- Job: mast that carries a phone cradle above the chassis of a small classroom robot.
- Datum: the wheel axle, y up along the mast, x sideways.
- Foot: the flat rear leaf of a steel clip, 51 mm wide, usable up to y = 34. Rolled eyes 4 mm across run along its lower edge, centred at y = 2.8 and 1.6 mm behind the leaf's face.
- Head: cradle in front, centred on y = 101.5, and control box behind, centred on y = 98.4. Two 3 mm pegs pass through at 15 mm above and below the cradle's centre, and two 2.2 mm screws at 33.7 mm above and below. The cradle is 41 mm wide and 76 mm tall.
- Load: pupils may push with 10 N at y = 101.5; the mast must spring back.
- No drilling into the clip, which is hard.
- Quantity: 100 a year.

A flat strip suits both ends: it lies on the clip's leaf and is clamped between cradle and box. The leaf is too hard to drill, so the foot is glued, and it should be large. I make it a crossbar 55 mm wide and 27 mm high. Its lower edge stands on the eyes, which set the height and take the weight while the epoxy cures.

The neck is 21 mm wide and 1 mm thick. A 10 N push at the cradle bends it with 10 x 69.5 = 695 N mm, which is 199 MPa. Mild steel yields not far above that, while tempered spring steel has several times the margin.

Behind the cradle the blade is 26 mm wide, and from the front it is all but hidden. Peg holes are 3.4 mm and screw holes 2.6 mm, with room for the powder coat. The part is laser-cut and needs no bend. The glued face of the crossbar stays bare, and the clip's black paint is sanded off the leaf beneath it.

The model, in CadQuery:

```python
"""Stem."""

from math import sqrt
import cadquery as cq

SKID_H = 10
SKID_DROP = 4.2
CLIP_T = 0.4
CLIP_R = 1.6
CLIP_Z = SKID_H / 2 - SKID_DROP + CLIP_R + CLIP_T
STEM_T, BAR_W, BAR_Y1, NECK_W, BLADE_W, BLADE_Y0, CRADLE_Y = 1, 55, 32, 21, 26, 64.5, 101.5
BAR_Y0 = CLIP_Z + sqrt((CLIP_R + CLIP_T) ** 2 - (CLIP_R - STEM_T) ** 2)
BLADE_Y1 = CRADLE_Y + 37
DOWELS = [(0, -15), (0, 15)]
DOWEL_HOLE = 3.3
CRADLE_SCREWS = [(0, -33.7), (0, 33.7)]
CLEARANCE_D = 2.4


def rounded(corners, thickness):
    """A polygon whose corners are given as x, y and radius."""
    plate = cq.Workplane("XY").polyline([(x, y) for x, y, _ in corners]).close().extrude(thickness)
    for x, y, r in corners:
        plate = plate.edges(cq.selectors.NearestToPointSelector((x, y, thickness / 2))).fillet(r)
    return plate


right = [(BAR_W / 2, BAR_Y0, 3), (BAR_W / 2, BAR_Y1, 3), (NECK_W / 2, BAR_Y1, 0.6), (NECK_W / 2, BLADE_Y0, 0.6), (BLADE_W / 2, BLADE_Y0, 1.8), (BLADE_W / 2, BLADE_Y1, 8)]
stem = (
    rounded(right + [(-x, y, r) for x, y, r in reversed(right)], STEM_T)
    .faces(">Z")
    .workplane(origin=(0, CRADLE_Y, 0))
    .pushPoints(CRADLE_SCREWS)
    .hole(CLEARANCE_D + 0.2)
    .pushPoints(DOWELS)
    .hole(DOWEL_HOLE + 0.1)
)

result = stem
```
